- Seals the upper bearing cup of a carousel to the roof of its gas-filled drum.
- Datum: the roof's top face and the shaft's axis. The roof has a 17 mm hole, through which a 15.9 mm shaft is lowered at assembly.
- The cup is 56 mm across, flat-faced, with a blind bore 12 mm deep. Two M5 studs, 19 mm either side of the axis, clamp it; nothing else sets its height.
- The shaft's end stands 13.1 mm above the roof. It needs at least 1 mm of end play and at least 10 mm of length in the bore.
- Gas at up to 60 °C and 500 Pa, slightly damp.
- One per chamber, 100 a year.

This seal also sets the cup's height. End play is the gap plus 12 minus 13.1 mm, so the gap must be at least 2.1 mm. Ten millimetres of shaft in the bore allow at most 3.1 mm. I aim for 2.5 mm, which gives 1.4 mm of play and 10.6 mm of shaft in the bore.

Solid EPDM, 3 mm thick, reaches that at 17% squeeze. Soft sponge would let the cup rock, since no spacers stop it. EPDM also stands the warm, damp gas.

The ring matches the cup at 56 mm and the roof's hole at 17 mm, so the shaft still drops through. Stud holes are 5.5 mm. The narrowest web is 6.25 mm, twice the thickness, and does not tear in handling. It is cut from sheet, with no die to pay for at this volume.

CAD program (OpenSCAD, mm):

```openscad
// Cup gasket.

$fn = 96;

RUBBER_T = 3;
CUP_D = 56;
CUP_STUDS = [[0, -19], [0, 19]];
BORE_R = 8.5;
STUD_HOLE_D = 5.5;
eps = 0.01;

module pierce(points, d) {
    for (p = points)
        translate([p[0], p[1], -eps])
            cylinder(d = d, h = RUBBER_T + 2 * eps);
}

difference() {
    cylinder(d = CUP_D, h = RUBBER_T);
    translate([0, 0, -eps])
        cylinder(r = BORE_R, h = RUBBER_T + 2 * eps);
    pierce(CUP_STUDS, STUD_HOLE_D);
}
```
